Two rods work a landing gear door from the top of an airliner's gear leg. This bracket joins them to a post on the leg. Heights are from the post's flat top, distances from its upright axis.

- The post's seat is 99 mm across, with an M24 thread 38 mm deep on its axis.
- An M24 x 80 bolt goes in through a collar 30 mm tall, 54 mm across at its foot and 74 mm at its top, which stands on the bracket.
- The rods are held by upright 20 mm pins, 82 mm fore and aft of the axis, and rest on the bracket at 66 mm.
- Each rod pushes or pulls with 5 kN, upright.
- Outdoors, with spray and stones from the runway.
- 40 a year.

The rods sit 66 mm above the seat, while the bolt wants a low, flat floor. So the bracket is a shallow bowl: a floor, two sloping arms and two round ears, 240 mm long and 76 mm wide.

The floor is 20 mm thick. With the 30 mm collar, that leaves 30 mm of the bolt in the post's thread. The arms start outside the collar and lean outward, clear of its 74 mm rim. The ears are 14 mm thick.

At their feet the arms are about 17.6 mm thick. There 5 kN at 46 mm gives 5,000 × 46 / 3,900 = 59 MPa, so 7075-T6 aluminium is ample and keeps the part light. The side profile is the same across the whole width, so it mills from a block with open sides. Its inner corners have 9 mm fillets. It is tumbled to take off the burrs, then painted.

The rods also pull, so each pin needs an M20 nut and its 37 mm washer under the ear. The profile's flat starts only 3 mm from the pin's axis on the arm's side, where a nut would run into the arm. So each pin hole has a 40 mm spot face, cut from below and 1 mm into the ear, which seats the whole washer on one face. That leaves 13 mm of ear and 11.3 mm of arm, where 5 kN at 25 mm gives 5,000 × 25 / 1,630 = 77 MPa, still little for 7075-T6.

CAD program (CadQuery, mm):

```python
"""Door bracket. A floor, two sloping arms and their round ears."""

import cadquery as cq

SIDES = (-1, 1)
DOOR_W = 76
DOOR_EAR_Y = 82
DOOR_HUB_HOLE = 25
DOOR_EAR_HOLE = 20
DOOR_SPOT, DOOR_SPOT_DEPTH = 40, 1  # seats for the pins' nuts, cut into the ears from below
DOOR_FLOOR, DOOR_EAR_Z, DOOR_ARM_TOP, DOOR_ARM_UNDER = 20, (52, 66), (32, 56), (40, 74)  # the arms slope between these two y

(under, top), end = DOOR_EAR_Z, DOOR_EAR_Y + DOOR_W / 2 + 1
side = [
    (DOOR_ARM_UNDER[0], 0),
    (DOOR_ARM_UNDER[1], under),
    (end, under),
    (end, top),
    (DOOR_ARM_TOP[1], top),
    (DOOR_ARM_TOP[0], DOOR_FLOOR),
]
part = (
    cq.Workplane("YZ")
    .polyline(side + [(-y, z) for y, z in reversed(side)])
    .close()
    .extrude(DOOR_W / 2, both=True)
    .edges("|X")
    .edges("not (<Y or >Y)")
    .fillet(9)
)

outline = cq.Workplane("XY").slot2D(2 * DOOR_EAR_Y + DOOR_W, DOOR_W, 90).extrude(top)
hub_hole = cq.Workplane("XY").circle(DOOR_HUB_HOLE / 2).extrude(DOOR_FLOOR)
ear_holes = (
    cq.Workplane("XY")
    .pushPoints([(0, s * DOOR_EAR_Y) for s in SIDES])
    .circle(DOOR_EAR_HOLE / 2)
    .extrude(top)
)
nut_seats = (  # they also clear the arms beside the nuts
    cq.Workplane("XY")
    .pushPoints([(0, s * DOOR_EAR_Y) for s in SIDES])
    .circle(DOOR_SPOT / 2)
    .extrude(under + DOOR_SPOT_DEPTH)
)

result = part.intersect(outline).cut(hub_hole).cut(ear_holes).cut(nut_seats)
```
